We need a cover for the pulleys on top of a machine's column, standing over a flat cap plate whose edge runs, in mm from the column's axis, through (−40, −381), (40, −381), (66, −348), (78, −103), (131, −60), (131, 60), (81, 101), (−50, 101), (−78, 73), (−78, −105) and (−66, −348), with corners rounded 24 to 32. The pulleys rise 107 mm above the plate between x −3 and 101 and y −49 and 49, and two posts with M5 threads in their ends stand 120 mm high at (0, −230) and (−35, 0). It carries no load, keeps dust off the ropes in a workshop, is seen from below at over 2 m, and must lift off for service; 20 a year.

At 20 a year, a light shell of this size suits vacuum forming over one simple mould. I use ABS with a 2.3 mm wall.

The plan follows the cap plate, 4 mm outside it, so the rim overhangs the plate's edge all round. The sides lean in by 3° to release from the mould, and the top edge has a 12 mm radius, since sheet thins at sharp corners.

The posts set the height. The hood is 121 mm high, its roof rests on the posts, and its rim hangs 1.3 mm above the plate. The roof clears the pulleys by 13 mm.

Two 5.5 mm holes in the roof take the screws, which are all that has to come out for service.

The part in CadQuery (millimetres):

```python
"""Hood. Its rim is z = 0, 1.3 mm above the cap plate; x and y are from the column's axis."""

import math
import cadquery as cq

HOOD_H = 121
HOOD_WALL = 2.3
HOOD_DRAFT = 3
HOOD = [(-42, -385), (42, -385), (70, -350), (82, -105), (135, -62), (135, 62), (82, 105), (-52, 105), (-82, 75), (-82, -105), (-70, -350)]
HOOD_POSTS = [(0, -230), (-35, 0)]
COVER_R = 12
Z = cq.Vector(0, 0, 1)
CLEAR = {3: 3.4, 4: 4.5, 5: 5.5, 6: 6.6, 8: 9, 10: 11, 12: 13.5}


def tan(angle):
    return math.tan(math.radians(angle))


def outline(points):
    """A polygon with rounded corners; a third number is that corner's own radius."""
    corners = [(x, y) for x, y, _ in points]
    shape = cq.Sketch().polygon(corners + corners[:1])
    for x, y, radius in points:
        shape = shape.reset().vertices(cq.selectors.NearestToPointSelector((x, y, 0))).fillet(radius)
    return shape.reset()


def inset(points, by):
    """A counter-clockwise polygon, drawn in by so much."""
    points, inner = [cq.Vector(*p) for p in points], []
    for before, here, after in zip(points[-1:] + points, points, points[1:] + points[:1]):
        m, n = Z.cross(here - before).normalized(), Z.cross(after - here).normalized()
        inner.append((here + (m + n) * (by / (1 + m.dot(n)))).toTuple()[:2])
    return inner


def cap_outline(by, z):
    """The cap's plan, drawn in by so much."""
    points = [cq.Vector(*p) for p in inset(HOOD, by)]
    turns = [(b - a).cross(c - b).z for a, b, c in zip(points[-1:] + points, points, points[1:] + points[:1])]
    plan = outline([(p.x, p.y, 28 - math.copysign(by, turn)) for p, turn in zip(points, turns)])
    return plan.moved(cq.Location(cq.Vector(0, 0, z)))


def hood_body(wall, start=0):
    sections = [cap_outline(wall + z * tan(HOOD_DRAFT), z) for z in (start, HOOD_H - wall)]
    return (
        cq.Workplane("XY")
        .placeSketch(*sections)
        .loft(ruled=True)
        .faces(">Z")
        .edges()
        .fillet(COVER_R - wall)
    )


hood = (
    hood_body(0)
    .cut(hood_body(HOOD_WALL, -1))
    .copyWorkplane(cq.Workplane("XY", origin=(0, 0, HOOD_H)))
    .pushPoints(HOOD_POSTS)
    .hole(CLEAR[5], HOOD_WALL + 0.5)
)

result = hood
```
